- Carries everything inside a 1U cable modem; 50,000 a year.
- Datum: middle of the 442.4 x 80 footprint, underside; x right, y rear, z up (mm).
- Cover: 440.4 between ends; 1 mm lower return, y=−40 to −30.5. M2: x=0/±90/±180, y=−33.5; ends y=−34.2, z=7.65/36.05. M3: ends y=−10, z=9.35.
- Ears: M4 y=−22.5/2.5, z=9.35/34.35. Rail: M5 y=−9, z=21.85.
- Rear panel: inner face y=39; M3 x=0/±210.5, z=5.5; studs x=−193/−150, z=30.
- M3 seats, z=8: x=−22/55/192, y=−20/25; x=−134.95/−65.05, y=−18.25/26.25; x=81/125, y=±22; x=−203, y=−21/1.
- Inlet: cut-out 27.5x20, x=−171.5, z=19; 100 N push. Lock beside it: 5 mm neck to x=−196.5, tooth seats x=−205.5/−209.5.
- F port: 9.5 mm thread, lowered in at x=0, z=15.5; bracket screws x=±20; 2 N·m.
- Earth path under 0.1 ohm; M4 studs x=−184, y=−7/−20, for the inlet's earth and the lead to the cover.

The earth path settles the surface: galvanised steel, 1.0 mm, left bare. It comes from a progressive die.

The floor has end walls 41.5 high and a rear lip of 10.3, which stays just below the F thread. From the lip an upstand 90 wide rises to z=35 for inlet and lock, and a pair to z=23 for the bracket, with a 10.5 gap through which the thread is lowered.

At the front the floor steps up by its own thickness into a 432 mm lap, so the cover's return lies flush beneath it. The lap's edge is bent up 15° to lead the return in.

M3 and larger threads get holes for pressed nuts or studs, and the board seats get holes for standoffs. For M2 I draw collars inward and tap them. Sheet and collar give 1.8 mm, or 4.5 turns, without nine more nuts to buy.

The model, in CadQuery:

```python
"""Tray."""

from math import cos, radians, sin, tan
import cadquery as cq

L, D, H = 442.4, 80, 43.7
REAR = D / 2
MID = H / 2
T, R = 1, 0.8  # case sheet and its inside bend radius
BEND = R + T
RELIEF = BEND + 0.5  # a wall grows wider than its bend from here on
SEAM = 0.2
SCREEN_X = -205
PANEL_SCREWS = [(-34.2, MID + s * 14.2) for s in (-1, 1)]  # y, z
FLOOR_SCREWS = [(90 * i, -33.5) for i in range(-2, 3)]  # they tie the floor to the front
CSK_M3 = 6.5
CSK_DEPTH = 0.7
SUNK = 0.15  # heads that the rear panel covers lie this far below the sheet
EAR_Y = -10
EAR_PITCH = 25
EAR_HOLES = [(EAR_Y + a * EAR_PITCH / 2, MID + b * EAR_PITCH / 2) for a in (-1, 1) for b in (-1, 1)]
RAIL_HOLE = (-9, MID)
END_SCREW = (EAR_Y, MID - EAR_PITCH / 2)
REAR_SCREWS = [(x, 5.5) for x in (-210.5, 0, 210.5)]  # x, z
COAX_X, COAX_Z, COAX_CLEAR = 0, 15.5, 10.5
INLET_X = -171.5
INLET_Z = 19
REAR_STUDS, STUD_HOLE = [(INLET_X + s * 21.5, 30) for s in (-1, 1)], 5.2  # they earth the panel, which braces the inlet
KNOB_X = 25
LOCK_TRAVEL = 4
PLAY = 0.15
NECK = 5
DETENT_X = 38
DETENT_SLOT = (2.5, 7)
TRAY_L, TRAY_REAR = L - 2 * (T + SEAM), REAR - T
FLOOR_Y, WALL_Y, WALL_H, LIP_H = -27, -37.5, 41.5, 10.3  # front of the floor and of the end walls, heights
LAP_L, LAP_Y, LAP_ANGLE = 432, -36.3, 30  # joggled edge that lies on the cover's lower return
LEAD_IN, LEAD_ANGLE = 2.2, 15  # its edge is bent up
UPSTAND, INLET_CUT = (90, 35), (27.5, 20)  # holds the inlet and the cord lock
COAX_UPSTAND = (70, 23)  # holds the coax bracket
COLLAR_H = 0.8  # drawn collars of the M2 threads, as high as the sheet gives
CLINCH = {3: (4.2, 6.3, 1.5), 4: (5.4, 7.9, 2), 5: (6.4, 8.7, 2)}  # hole, body and height of the clinch nuts
STANDOFF_D = 4.2
EARTH_STUDS, EARTH_D = [(-184, -7), (-184, -20)], 4  # one for the inlet's earth, one for the lead to the cover
PCB_SCREWS = [(x, y) for y in (25, -20) for x in (-22, 55, 192)]
CHIP_AT = (103, 0)
SINK_HOLES = [(a * 22, b * 22) for a in (-1, 1) for b in (-1, 1)]  # screwed through spacers and board to the tray
BRACKET_SCREWS = [(COAX_X + s * 20, COAX_Z) for s in (-1, 1)]
CARRIER_W = 22
CARRIER_FOOT = 18
CARRIER_X = SCREEN_X + (CARRIER_W - CARRIER_FOOT) / 2
CARRIER_SCREWS = [(CARRIER_X, y) for y in (-21, 1)]
PSU_AT = (-100, 4)
PSU_HOLES = [(a * 34.95, b * 22.25) for a in (-1, 1) for b in (-1, 1)]  # 2 x 3 inch supply


def about(origin, points):
    return [(origin[0] + x, origin[1] + y) for x, y in points]


SINK_SCREWS = about(CHIP_AT, SINK_HOLES)
BOARD_SCREWS = PCB_SCREWS + about(PSU_AT, PSU_HOLES)
STANDOFFS = BOARD_SCREWS + CARRIER_SCREWS + SINK_SCREWS


def block(xs, ys, zs):
    """A box between two x, two y and two z."""
    size = [abs(v[1] - v[0]) for v in (xs, ys, zs)]
    return cq.Workplane(origin=(min(xs), min(ys), min(zs))).box(*size, centered=False)


def along_x(points):
    """Selects the edges along x through these (y, z)."""
    selector = cq.selectors.NearestToPointSelector((0, *points[0]))
    for point in points[1:]:
        selector = selector + cq.selectors.NearestToPointSelector((0, *point))
    return selector


end, lip = TRAY_L / 2, (TRAY_REAR - T, TRAY_REAR)

# floor with the end walls and the rear lip folded up
tray = (
    block((-end, end), (FLOOR_Y, TRAY_REAR - BEND), (0, WALL_H))
    .edges("|Y and <Z").fillet(BEND)
    .faces(">Z or |Y").shell(-T)
)
rear_lip = (
    block((BEND - end, end - BEND), (FLOOR_Y, TRAY_REAR), (0, LIP_H))
    .edges("|X and >Y and <Z").fillet(BEND)
    .faces(">Z or <Y or |X").shell(-T)
)
tray = tray.union(rear_lip)

for x in (-end, end - T):  # the end walls reach on into the cover's front, and back to the rear panel
    wall = block((x, x + T), (WALL_Y, TRAY_REAR), (RELIEF, WALL_H))
    tray = tray.union(wall.edges("|X and >Z").fillet(2))

upstands = [block((INLET_X - UPSTAND[0] / 2, INLET_X + UPSTAND[0] / 2), lip, (LIP_H, UPSTAND[1]))]
for s in (-1, 1):  # the F port is lowered between these two
    upstands.append(
        block((COAX_X + s * COAX_CLEAR / 2, COAX_X + s * COAX_UPSTAND[0] / 2), lip, (LIP_H, COAX_UPSTAND[1]))
    )
for upstand in upstands:
    tray = tray.union(upstand.edges("|Y and >Z").fillet(2))

# joggled front edge: lower and upper side of the sheet, with sharp corners at first
knee = FLOOR_Y - (R + T / 2) * tan(radians(LAP_ANGLE / 2))
step = knee - T / tan(radians(LAP_ANGLE))
miter = T / 2 * tan(radians(LAP_ANGLE / 2))
lead_miter = T / 2 * tan(radians(LEAD_ANGLE / 2))
tip = (LAP_Y - LEAD_IN, 1.5 * T + LEAD_IN * tan(radians(LEAD_ANGLE)))
tip_y, tip_z = T / 2 * sin(radians(LEAD_ANGLE)), T / 2 * cos(radians(LEAD_ANGLE))
lower = [(knee - miter, 0), (step - miter, T), (LAP_Y - lead_miter, T)]
upper = [(knee + miter, T), (step + miter, 2 * T), (LAP_Y + lead_miter, 2 * T)]
lap = (
    cq.Workplane("YZ")
    .polyline(
        [(FLOOR_Y + T, 0), *lower, (tip[0] - tip_y, tip[1] - tip_z),
         (tip[0] + tip_y, tip[1] + tip_z), *reversed(upper), (FLOOR_Y + T, T)]
    )
    .close()
    .extrude(LAP_L / 2, both=True)
    .edges(along_x([lower[0], upper[1], lower[2]])).fillet(BEND)
    .edges(along_x([upper[0], lower[1], upper[2]])).fillet(R)
)
tray = tray.union(lap)

# inlet, neck of the cord lock and its detents
for x, width, height, r in (
    (0, *INLET_CUT, 1),
    (KNOB_X / 2, KNOB_X, NECK + 2 * PLAY, PLAY),
    (DETENT_X, *DETENT_SLOT, 0.3),
    (DETENT_X - LOCK_TRAVEL, *DETENT_SLOT, 0.3),
):
    window = cq.Workplane("XZ", origin=(INLET_X - x, TRAY_REAR, INLET_Z)).rect(width, height).extrude(T)
    tray = tray.cut(window.edges("|Y").fillet(r))

# holes in the floor, the rear and both end walls
for places, d in ((STANDOFFS, STANDOFF_D), (EARTH_STUDS, EARTH_D)):
    tray = tray.cut(cq.Workplane("XY").pushPoints(places).circle(d / 2).extrude(T))
for places, d in ((REAR_STUDS, STUD_HOLE), (REAR_SCREWS, CLINCH[3][0])):
    tray = tray.cut(cq.Workplane("XZ", origin=(0, TRAY_REAR, 0)).pushPoints(places).circle(d / 2).extrude(T))
for places, thread in (([END_SCREW], 3), (EAR_HOLES, 4), ([RAIL_HOLE], 5)):
    tray = tray.cut(cq.Workplane("YZ").pushPoints(places).circle(CLINCH[thread][0] / 2).extrude(end, both=True))

csk = CSK_M3 + 2 * SUNK
tray = (
    tray.copyWorkplane(cq.Workplane("ZX", origin=(0, TRAY_REAR, 0)))
    .pushPoints([(z, x) for x, z in BRACKET_SCREWS])
    .cskHole(csk - 2 * CSK_DEPTH, csk, 90, depth=T)
)

# M2, tapped in collars that are drawn inward
depth = T + COLLAR_H
for plane, origin, places in (
    ("YZ", (-end, 0, 0), PANEL_SCREWS),
    ("YZ", (end - depth, 0, 0), PANEL_SCREWS),
    ("XY", (0, 0, T), FLOOR_SCREWS),
):
    screws = cq.Workplane(plane, origin=origin).pushPoints(places)
    tray = tray.union(screws.circle(1 + T / 2).extrude(depth)).cut(screws.circle(1).extrude(depth))

result = tray
```
